A turntable's plinth is a shallow box. This piece closes one side of it and is the side the buyer sees and touches.

- Size to match the box: 416 mm deep, 80 mm high. Thickness up to 20 mm.
- Heights count from its lower edge, distances from the middle of its depth.
- Top plate: a tongue 332 mm long, centred, 9 mm thick, from 58 to 67 mm high, standing 6 mm out.
- Front and rear walls: a tongue each, 46 mm tall from 12 to 58 mm high, lying from 184 to 193 mm off the middle, standing 6 mm out.
- Tongue ends are square, the long one's with 5 mm root radii. Permanent joints.
- Load: two hands lift the 20 kg player by the lower edges of its sides, about 100 N each.
- Gloss black, with no sharp edge on top or at the outer corners; dry living room.
- 600 a year.

The side must locate three boards, carry 100 N and take a gloss finish. I rout it from 16 mm MDF, which has no grain to show through black lacquer.

Three grooves in the inner face take the tongues with glue. They are 6.5 mm deep for 6 mm tongues, so the shoulders close before the tongues bottom, and 9.5 mm of board remains behind them. At 9.2 mm wide they leave 0.2 mm for glue.

A router leaves round groove ends, and the tongues are square. So each groove's straight part is as long as its tongue, and the long one adds 5 mm at each end for the root radii. The long groove stops 8 mm short of the upright ones.

The 100 N bears on the underside of the top plate's tongue: 100/(332 × 6) = 0.05 MPa.

Outside, the upright corners have a 12 mm radius and the top edge 3 mm, which also helps the lacquer to cover them.

The part in CadQuery (millimetres):

```python
"""Cheek. Lies on its inner face, with y up."""

import cadquery as cq

DEPTH = 416
BASE_Z = 20
TOP_Z = 100
CHEEK_T = 16
CHEEK_END_R = 12
CHEEK_TOP_R = 3
FASCIA_T = 6
TOP_T, BOTTOM_T, FRONT_T = 22, 12, 18
HEIGHT = TOP_Z - BASE_Z
REAR_T = FRONT_T + FASCIA_T
FLOOR_Z, ROOF_Z, WALL_Y = BASE_Z + BOTTOM_T, TOP_Z - TOP_T, DEPTH / 2 - REAR_T
WALL_H = ROOF_Z - FLOOR_Z
WALL_Z = FLOOR_Z + WALL_H / 2
TONGUE_T = 9
TONGUE_L = 332
GROOVE_DEPTH = 6.5
GLUE_GAP = 0.2

groove_w = TONGUE_T + GLUE_GAP

cheek = (
    cq.Workplane("XY")
    .box(DEPTH, HEIGHT, CHEEK_T, centered=(True, False, False))
    .edges("|Y and >Z")
    .fillet(CHEEK_END_R)
    .faces(">Y")
    .edges("not <Z")
    .fillet(CHEEK_TOP_R)
)

grooves = (
    cq.Workplane("XY")
    .pushPoints([(0, ROOF_Z - BASE_Z + TONGUE_T / 2)])
    .slot2D(TONGUE_L + 10 + groove_w, groove_w)
    .pushPoints([(side * (WALL_Y + TONGUE_T / 2), WALL_Z - BASE_Z) for side in (-1, 1)])
    .slot2D(WALL_H + groove_w, groove_w, 90)
    .extrude(GROOVE_DEPTH)
)

result = cheek.cut(grooves)
```
